What's needed is the piece that joins a glass encoder disc to a motor shaft, 20,000 times a year, at up to 4,500 rpm. All distances start at the shaft's shoulder and run toward its end. The shaft there is 5.99 mm across and 9.15 mm long, with a flat 0.4 mm deep centred at 6.3 mm. A shim, nominally 0.5 mm and picked at assembly, lies on the shoulder. The disc is 30 mm across and 1 mm thick with an 11.1 mm bore; its near face belongs at 1.7 mm, and its pattern is centred under a camera while the glue is wet. Past the disc, the piece turns in a 13 mm opening; before it, a lamp mount allows 17.5 mm. The disc must keep its angle to the flat.

Runout here becomes an error of angle, so bore, sleeve and disc seat are turned in one chucking. Free-cutting brass does this quickly, and takes a clean M2.5 thread.

The bore is 6 mm, which leaves 0.01 mm of play on the shaft. A flange 16 mm across and 1.2 mm thick carries the disc; with the nominal shim it puts the glass at 1.7 mm.

Below it the sleeve is 11 mm across, 0.1 mm less than the disc's bore. That play lets the camera centre the pattern, as long as the disc's bore is no more than 0.05 mm off it. A groove 0.5 mm wide and 0.3 mm deep in the corner takes spare glue, so the disc lies flat.

The sleeve runs on to 7.2 mm below the seat, for a long hold on the shaft. One M2.5 set screw, 4.6 mm below the seat, meets the middle of the flat and holds both angle and height. The sleeve clears the 13 mm opening by 1 mm all round.

CAD program (build123d, mm):

```python
"""Encoder hub. The face that carries the disc is z = 0, which lies 1.7 from the shaft's shoulder with the nominal shim; the shaft's end is toward -z. The groove beside the face takes spare glue"""

from build123d import *

BREAK = 0.3  # chamfers and lead-ins
STUB_D = 6
HUB_D, HUB_H, HUB_FLANGE_D, HUB_FLANGE_H, HUB_SCREW_AT = 11, 7.2, 16, 1.2, 4.6
HUB_GROOVE_W = 0.5
HUB_GROOVE_DEEP = 0.3


def section(*corners, plane=Plane.XZ):
    """A closed sketch through corners (u, v) or (u, v, radius); on XZ it is a half section to revolve."""
    with BuildSketch(plane) as sketch:
        with BuildLine():
            Polyline(*[c[:2] for c in corners], close=True)
        make_face()
        for u, v, radius in (c for c in corners if len(c) == 3):
            fillet(sketch.vertices().sort_by_distance((u, v, 0))[0], radius)
    return sketch.sketch


bore, sleeve, flange = STUB_D / 2, HUB_D / 2, HUB_FLANGE_D / 2
with BuildPart() as hub:
    revolve(section((bore + BREAK, -HUB_H), (sleeve - BREAK, -HUB_H), (sleeve, BREAK - HUB_H), (sleeve, -HUB_GROOVE_W), (sleeve - HUB_GROOVE_DEEP, -HUB_GROOVE_W),
                    (sleeve - HUB_GROOVE_DEEP, 0), (flange, 0), (flange, HUB_FLANGE_H), (bore + BREAK, HUB_FLANGE_H), (bore, HUB_FLANGE_H - BREAK), (bore, BREAK - HUB_H)), Axis.Z)
    with BuildSketch(Plane.YZ):
        with Locations((0, -HUB_SCREW_AT)):
            Circle(1.25)  # M2.5
    extrude(amount=sleeve, mode=Mode.SUBTRACT)

result = hub.part
```
